Input gear of a delta robot's wrist, driven by a universal joint. Distances run down the shaft from the joint's centre.
- Joint yoke: square bore 8, hub ending at 31, cross pin 3 at 25.5; no shaft above 19.5
- Lip seal for a 10 shaft, from 32 to 39
- Two 10 × 22 × 6 bearings, from 41 to 47 and 59 to 65; a 10 × 1 circlip sits above the upper one
- Mating wheel: 24 teeth, module 2, 20°, axes at 30°, common apex at 140, face 7 with its outer end at 68
- Ratio 24 to 14, play 0.08
- Up to 9.5 N m, reversing
- The upper end stands in wash water, the teeth run in grease
- 300 a year

One end sees water and the other carries teeth, so gear and shaft are one piece of 420. It is turned, its 14 teeth are milled, and it is hardened through to 52 HRC, ground on seats and square, and passivated. Plating would change the ground sizes.

The tooth load is 9.5 N m / 13.3 mm = 715 N at mid-face, which gives about 190 MPa at the tooth root (form factor 0.28).

A shoulder of 13, 3 long, keeps the teeth off the lower bearing and touches only its inner ring. Above come the bearing seat, drawn as 10.01 and ground to k5 (10.001 to 10.007), the circlip's groove of 9.6 and a 9.98 seal track. The top is ground to a 7.99 square with a 3 mm cross hole: the square carries the torque, and the pin keeps the yoke on.

The part in build123d (millimetres):

```python
"""Bevel pinion. z = 0 is the joint's centre and z points up the shaft, so the brief's distances are negative here."""

import math
from collections import namedtuple
from build123d import *

Holes = namedtuple("Holes", "places d depth kind pitch", defaults=("through", 0))  # kind: through, blind, seat, bore, tap, tap through, ream, ream through
Turned = namedtuple("Turned", "outside inside", defaults=((),))  # (diameter, z) or (diameter, z, radius of the arc that ends there, negative if hollow), z rising
COARSE = {3: 0.5, 4: 0.7, 5: 0.8, 6: 1, 8: 1.25, 10: 1.5, 12: 1.75}  # ISO 261
DRILL_POINT = 140
STANDING = (Align.CENTER, Align.CENTER, Align.MIN)


def sin(angle):
    return math.sin(math.radians(angle))


def cos(angle):
    return math.cos(math.radians(angle))


def tan(angle):
    return math.tan(math.radians(angle))


def polar(radius, angle):
    return radius * cos(angle), radius * sin(angle)


def facing(way, *points):
    """Places whose z axis points the given way, out of the metal."""
    return [Plane(origin=point, z_dir=way).location for point in points]


def journal(bearing):
    return bearing[0] + 0.01  # stands for k5, which on a 10 shaft is 0.001 to 0.007 over


PLATFORM_R = 70
B6900 = (10, 22, 6)
LINER_D = 21.5
SHAFT_D = 10
SQUARE_FIT = 7.99
YOKE_HUB = (18, 31)
YOKE_PIN_Z = 25.5
SHAFT_FOOT = YOKE_PIN_Z - 6
INPUT_LEAN = 30
BEVEL_MODULE, BEVEL_PINION, BEVEL_WHEEL, BEVEL_FACE, BEVEL_BACKLASH = 2, 14, 24, 7, 0.08  # 0.04 modules, 11 minutes of arc at the wheel, set by a shim under the housing of the two bearings
PINION_CONE = math.degrees(math.atan2(sin(INPUT_LEAN), BEVEL_WHEEL / BEVEL_PINION + cos(INPUT_LEAN)))
Bevel = namedtuple("Bevel", "teeth cone apex heel")
WRIST_PINION = Bevel(BEVEL_PINION, PINION_CONE, -PLATFORM_R / sin(INPUT_LEAN), -68)
CARTRIDGE_END = -65


def bevel_diameter(bevel, z, height):
    """Diameter at z of the cone that lies so many modules above the pitch cone."""
    reach = BEVEL_MODULE * bevel.teeth / 2 / sin(bevel.cone)
    return 2 * (z - bevel.apex) * tan(bevel.cone + math.degrees(math.atan(height * BEVEL_MODULE / reach)))


def tip_cone(bevel):
    return [(bevel_diameter(bevel, z, 1), z) for z in (bevel.heel - BEVEL_FACE, bevel.heel)]


PINION_SHAFT = Turned([*tip_cone(WRIST_PINION), (13, WRIST_PINION.heel), (13, CARTRIDGE_END), (journal(B6900), CARTRIDGE_END),
                       (journal(B6900), -41), (9.6, -41), (9.6, -39.9), (SHAFT_D - 0.02, -39.9), (SHAFT_D - 0.02, -SHAFT_FOOT - 0.5), (SHAFT_D - 1, -SHAFT_FOOT)])  # groove for DIN 471 10 x 1
PINION_SQUARES = [(-YOKE_HUB[1] - 0.3, -SHAFT_FOOT)]
PINION_SHAFT_HOLES = {"pin hole": Holes(facing((1, 0, 0), (SHAFT_D / 2, 0, -YOKE_PIN_Z)), 3, SHAFT_D)}


def half_section(turned):
    """The face that revolves about z into a turned piece."""
    outside, inside = list(turned.outside), list(turned.inside)
    axis = [(0, z) for d, z, *_ in (outside[-1], outside[0]) if d]
    points = outside + (inside[::-1] or axis)
    with BuildSketch(Plane.XZ) as section:
        with BuildLine():
            for a, b in zip(points, points[1:] + points[:1]):
                ends = (a[0] / 2, a[1]), (b[0] / 2, b[1])
                RadiusArc(*ends, -b[2]) if len(b) > 2 else Line(*ends)
        make_face()
    return section.sketch


def pitch_of(holes):
    return holes.pitch or COARSE[holes.d]


def pilot_of(holes):
    """Diameter and depth of the drilled hole under a tap or reamer."""
    if holes.kind.startswith("tap"):
        return round(holes.d - pitch_of(holes) + 0.01, 1), holes.depth + 3 * pitch_of(holes) * (holes.kind == "tap")
    if holes.kind.startswith("ream"):
        return round(holes.d - 0.2, 1), holes.depth + (holes.kind == "ream")
    return holes.d, holes.depth


def lead_in(holes):
    """The chamfer at the mouth of a wide bore."""
    return 0.5 * (holes.kind == "bore" and holes.d >= LINER_D)


def drill(table):
    """Cuts a table of holes into the part that is being built."""
    for holes in table.values():
        edge = lead_in(holes)
        outline = [(holes.d, -holes.depth), (holes.d, -edge)] + [(holes.d + 2 * edge, 0)] * bool(edge)
        if holes.kind in ("tap", "ream", "blind"):
            d, depth = pilot_of(holes)
            outline = [(0, -depth - d / 2 / tan(DRILL_POINT / 2))] + [(d, -depth), (d, -holes.depth)] * (holes.kind != "blind") + outline
        cutter = revolve(half_section(Turned(outline)), Axis.Z, mode=Mode.PRIVATE)
        with Locations(*holes.places):
            add(cutter, mode=Mode.SUBTRACT)


def cut_squares(spans):
    """Four flats on a shaft, over each span."""
    for low, high in spans:
        with Locations((0, 0, low)):
            with PolarLocations(SQUARE_FIT / 2 + 2, 4):
                Box(4, SHAFT_D, high - low, align=STANDING, mode=Mode.SUBTRACT)


def flank(module, teeth, backlash):
    """Radius and half angle of a 20 degree involute tooth gap: at the root, and at three places from the start of the flank to just past the tip."""
    pitch = module * teeth / 2
    base, root, tip = pitch * cos(20), pitch - 1.25 * module, pitch + 1.05 * module

    def half_gap(radius):
        roll = math.acos(min(base / radius, 1))
        tooth = (math.pi / 2 - backlash / 2 / module) / teeth + tan(20) - math.radians(20) - math.tan(roll) + roll
        return 180 / teeth - math.degrees(tooth)

    start = max(base, root + 0.2 * module)
    return [(radius, half_gap(radius)) for radius in (root, start, 0.55 * start + 0.45 * tip, tip)]


def bevel_flank(bevel, z):
    """The same for a straight bevel gear, from its back cone onto the plane at z."""
    virtual = bevel.teeth / cos(bevel.cone)
    return [(bevel_diameter(bevel, z, radius / BEVEL_MODULE - virtual / 2) / 2, angle / cos(bevel.cone)) for radius, angle in flank(BEVEL_MODULE, virtual, BEVEL_BACKLASH)]


def tooth_gap(points, z):
    left, right = ([polar(radius, side * angle) for radius, angle in points] for side in (1, -1))
    with BuildSketch(Plane.XY.offset(z)) as gap:
        with BuildLine():
            Polyline(left[1], left[0], right[0], right[1])
            ThreePointArc(*right[1:])
            Polyline(right[3], (points[3][0] + 0.5, 0), left[3])
            ThreePointArc(*left[1:])
        make_face()
    return gap.sketch


def cut_bevel_teeth(bevel):
    gap = loft([tooth_gap(bevel_flank(bevel, z), z) for z in (bevel.heel - BEVEL_FACE, bevel.heel)], ruled=True, mode=Mode.PRIVATE)
    with PolarLocations(0, bevel.teeth, 180 / bevel.teeth):
        add(gap, mode=Mode.SUBTRACT)


with BuildPart() as pinion:
    revolve(half_section(PINION_SHAFT), Axis.Z)
    cut_squares(PINION_SQUARES)
    drill(PINION_SHAFT_HOLES)
    cut_bevel_teeth(WRIST_PINION)

result = pinion.part
```
